Please design the rear cap that shuts in a motor's encoder. It must come off without loosening the shield it sits on. Datum: its mouth, distances toward the rear.

- Rear shield: spigot 51.97, 4 long, with an O-ring. Its own four screw heads stand 4 high and 5.6 across on the same face, 26.3 out and 16.5 to one side.
- Housing: four M3 threads 26.3 out and 16.5 to the other side, starting 4 in front of the mouth, behind holes in the shield.
- Encoder: 35 across, up to 28, with feet out to radius 24.6 and a loop of wires round it.
- Signal lead: leaves through one flat at 9, in a grommet for a 14 x 8 window.
- Lead box: one M2.5 x 6 screw into the same flat at 19.5, 3.4 deep.

The body is a cross, 60 over flats 39 wide. End before 48. Oil mist, IP65. 20,000 a year.

A closed cup with notches and a pad is a die casting. I use A380, with 0.7 degrees of draft outside and 1.8 inside, and turn the mouth and its 52 mm register.

The cup is 34 mm long with a 2.5 mm floor, which leaves 3.5 mm behind the encoder. The room is 51 mm across at the mouth and clears the feet.

Notches 4.3 mm deep at the mouth pass over the shield's screw heads. The cover's own screws sit in the other four lobes, in notches 5.5 mm deep at the far end. M3 x 40 screws on 1 mm spring washers then reach 6.5 mm into the housing, and the shield stays fixed when they come out.

The lead box's thread is drilled 5.1 mm deep, and its point would break through the wall and spoil the seal. A pad inside leaves about 2 mm of metal there. The signal window is a plain 14 x 8 mm slot, which the grommet fills.

CAD program (build123d, mm):

```python
"""Encoder cover."""

from math import radians, tan
from build123d import *

FRAME = 60
LOBE = 39  # width of each flat
CHANNEL = 23  # the 45 degree floor of a corner channel meets the lobe this far from the axis
LOBE_R, CHANNEL_R = 2, 1
HOUSING_AT, HOUSING_L = 10, 88
RIM_L = 4
COVER_L = 34
REAR_AT = HOUSING_AT + HOUSING_L
COVER_AT = REAR_AT + RIM_L
SCREW_ALONG, SCREW_OUT = 16.5, 26.3
NOTCH_W = 7
M3_CLEAR = 3.4
M25 = 2.5
M25_CORE = 2.05
DRILL_POINT = 140
LEAD_IN = 0.5
CORE_DRAFT = 3
COVER_BORE = 52
SPIGOT_L = 4
COVER_DRAFT, COVER_EDGE_R = 0.7, 1
COVER_ROOM_D, COVER_ROOM_DRAFT, COVER_FLOOR = 51, 1.8, 2.5
COVER_BORE_L = SPIGOT_L + 0.5
MOUTH_NOTCH_L, END_NOTCH_L, NOTCH_EDGE_R = 4.3, 5.5, 1.2
COVER_PAD_AT, COVER_PAD_W, COVER_PAD_FROM = 22.5, 7, 14.5  # thickens the wall for the lead box's screw
BOX_AT = 68.5
BOX_TAP, BOX_DRILL = 4.4, 5.1
TAIL_SCREW_AT = 53
SIGNAL_AT = 42.5
SIGNAL_W = 14
SIGNAL_L = 8


def turned(point, angle):
    return tuple(Vector(*point).rotate(Axis.Z, angle))[:2]


QUARTERS = (0, 90, 180, 270)
COVER_SCREWS = [turned((SCREW_OUT, SCREW_ALONG), a) for a in QUARTERS]


def half_section(*points):
    """A closed (radius, z) outline, to be revolved about z."""
    with BuildSketch(Plane.XZ) as section:
        Polygon(*points, align=None)
    return section.sketch


def body_corners():
    """The body's outline as (x, y, corner radius)."""
    quarter = [(FRAME / 2, LOBE / 2, LOBE_R), (CHANNEL, LOBE / 2, CHANNEL_R), (LOBE / 2, CHANNEL, CHANNEL_R), (LOBE / 2, FRAME / 2, LOBE_R)]
    return [(*turned((x, y), a), r) for a in QUARTERS for x, y, r in quarter]


def rounded_outline(corners, z=0):
    """A polygon of (x, y, corner radius)."""
    with BuildSketch(Plane.XY.offset(z)) as face:
        Polygon(*[c[:2] for c in corners], align=None)
        for x, y, r in corners:
            if r:
                fillet(face.vertices().sort_by_distance((x, y, 0))[0], r)
    return face.sketch


def tapped_hole(d, core, tap, drill):
    """A blind tapped hole that runs from z = 0 to -z."""
    point = core / 2 / tan(radians(DRILL_POINT / 2))
    with BuildPart(mode=Mode.PRIVATE) as hole:
        revolve(half_section((0, 0), (d / 2, 0), (d / 2, -tap), (core / 2, -tap), (core / 2, -drill), (0, -drill - point)), Axis.Z)
    return hole.part


def far_flat(station, across=0, out=FRAME / 2):
    """A plane on the flat that carries the lead box, looking away from the motor."""
    return Plane(origin=(-out, across, station), x_dir=(0, -1, 0), z_dir=(-1, 0, 0))


def screw_notches(z, side):
    """The cover's notches round four screw heads; side -1 for the shield screws, 1 for the cover screws."""
    with BuildSketch(Plane.XY.offset(z)) as notches:
        with PolarLocations(0, 4):
            with Locations((SCREW_OUT - NOTCH_W / 2 - 0.2 + 10, side * (SCREW_ALONG - NOTCH_W / 2 - 0.2 + 10))):
                RectangleRounded(20, 20, NOTCH_W / 2)
    return notches.sketch


def cover_shell():
    """The encoder cover as it is cast."""
    room_l = COVER_L - COVER_FLOOR
    with BuildPart() as cover:
        extrude(rounded_outline(body_corners()), COVER_L, taper=COVER_DRAFT)
        extrude(screw_notches(COVER_L, 1), -END_NOTCH_L, taper=CORE_DRAFT, mode=Mode.SUBTRACT)
        fillet(cover.edges(Select.NEW).filter_by_position(Axis.Z, COVER_L - END_NOTCH_L + 1, COVER_L - 1), NOTCH_EDGE_R)
        fillet(cover.edges().group_by(Axis.Z)[-1], COVER_EDGE_R)
        extrude(screw_notches(0, -1), MOUTH_NOTCH_L, taper=CORE_DRAFT, mode=Mode.SUBTRACT)
        # The encoder's room, with a pad for the lead box's screw
        with BuildPart(mode=Mode.SUBTRACT) as room:
            with BuildSketch():
                Circle(COVER_ROOM_D / 2)
            extrude(amount=room_l, taper=COVER_ROOM_DRAFT)
            fillet(room.edges().group_by(Axis.Z)[-1], 1.5)
        with BuildSketch(Plane.XY.offset(room_l)):
            with Locations((-COVER_PAD_AT - 2, 0)):
                RectangleRounded(6, COVER_PAD_W + 2, 2)
        extrude(amount=COVER_PAD_FROM - room_l, taper=CORE_DRAFT)
    return cover.part


with BuildPart() as cover:
    add(cover_shell())
    # Register for the rear shield's spigot
    revolve(half_section((0, 0), (COVER_BORE / 2 + LEAD_IN, 0), (COVER_BORE / 2, LEAD_IN), (COVER_BORE / 2, COVER_BORE_L), (0, COVER_BORE_L)), Axis.Z, mode=Mode.SUBTRACT)
    with Locations(*COVER_SCREWS):
        Hole(M3_CLEAR / 2)
    # Window through which the signal lead and its plug are threaded, and a blind hole for the lead box's screw
    with BuildSketch(far_flat(BOX_AT + SIGNAL_AT - COVER_AT)):
        SlotOverall(SIGNAL_W, SIGNAL_L)
    extrude(amount=-SIGNAL_L, mode=Mode.SUBTRACT)
    with Locations(far_flat(BOX_AT + TAIL_SCREW_AT - COVER_AT).location):
        add(tapped_hole(M25, M25_CORE, BOX_TAP, BOX_DRILL), mode=Mode.SUBTRACT)

result = cover.part
```
